Knives lie on this part while they are drawn across a wet stone 38.1 mm wide. It tilts on an M5 bolt, clamped between two links whose inner faces are 40 mm apart; a tube, 14 mm across and 31.9 mm long, sits on the bolt between them to take the clamping force of up to 1,170 N. Measured from the bolt, the links' ends are rounded at 8 mm radius and must stay clear at every tilt. The working face should reach some 40 mm towards the stone and straddle it, and bear 50 N anywhere, even on one corner. Blades slide on it wet. 20,000 a year.

A broad face with two ears is one die casting in aluminium A380, which does not rust. Face and ears are then milled, and the bolt hole drilled through both ears in line.

The face is 74 × 50 mm, from 8 mm behind the bolt to 42 mm ahead. A notch, 41 mm wide and 11 mm deep, takes the stone with about 1.4 mm each side, so the blade is supported on both sides of it.

The face stands 13 mm above the bolt. With a 4 mm plate its underside is at 9 mm, 1 mm clear of the links' ends. A 50 N load on one corner bends the 16.5 mm wide arm beside the notch at about 13 MPa.

The ears are 4 mm thick and 32 mm apart inside. They close by 0.1 mm onto the tube, which then carries the clamp.

The part in CadQuery (millimetres):

```python
"""Front rest. Its bolt lies along x, and the stone toward +y."""

import cadquery as cq

BOLT_HOLE = 5.3
FRONT_LUG = 40
EAR_GAP = 32
REST_RISE = 13
FRONT_W, FRONT_LONG, FRONT_T, FRONT_TAIL, NOTCH = 74, 50, 4, 8, (41, 11)
FRONT_EAR, EAR_R = [(-7.5, REST_RISE - FRONT_T), (-6.5, -7), (5, -7), (16, REST_RISE - FRONT_T)], 6


def ear(corners, x):
    """A rest's side, in the plane across its bolt."""
    return (
        cq.Workplane("YZ", origin=(x, 0, 0))
        .polyline(corners)
        .close()
        .extrude((FRONT_LUG - EAR_GAP) / 2)
        .edges("|X")
        .edges("<Z")
        .fillet(EAR_R)
    )


def front_plate():
    r = 0.8
    side, notch_side = FRONT_W / 2, NOTCH[0] / 2
    back, front = -FRONT_TAIL, FRONT_LONG - FRONT_TAIL
    notch_end = front - NOTCH[1]
    # drawn upward, then turned over so that it narrows toward the bolt
    return (
        cq.Workplane("XY")
        .moveTo(-side + r, back)
        .lineTo(side - r, back)
        .tangentArcPoint((r, r))
        .lineTo(side, front - r)
        .tangentArcPoint((-r, r))
        .lineTo(notch_side, front)
        .lineTo(notch_side, notch_end + r)
        .tangentArcPoint((-r, -r))
        .lineTo(-notch_side + r, notch_end)
        .tangentArcPoint((-r, r))
        .lineTo(-notch_side, front)
        .lineTo(-side + r, front)
        .tangentArcPoint((-r, -r))
        .lineTo(-side, back + r)
        .tangentArcPoint((r, -r))
        .close()
        .extrude(FRONT_T, taper=2)
        .mirror("XY")
        .translate((0, 0, REST_RISE))
    )


bolt_hole = cq.Workplane("YZ").circle(BOLT_HOLE / 2).extrude(FRONT_LUG, both=True)

result = (
    front_plate()
    .union(ear(FRONT_EAR, EAR_GAP / 2))
    .union(ear(FRONT_EAR, -FRONT_LUG / 2))
    .cut(bolt_hole)
)
```
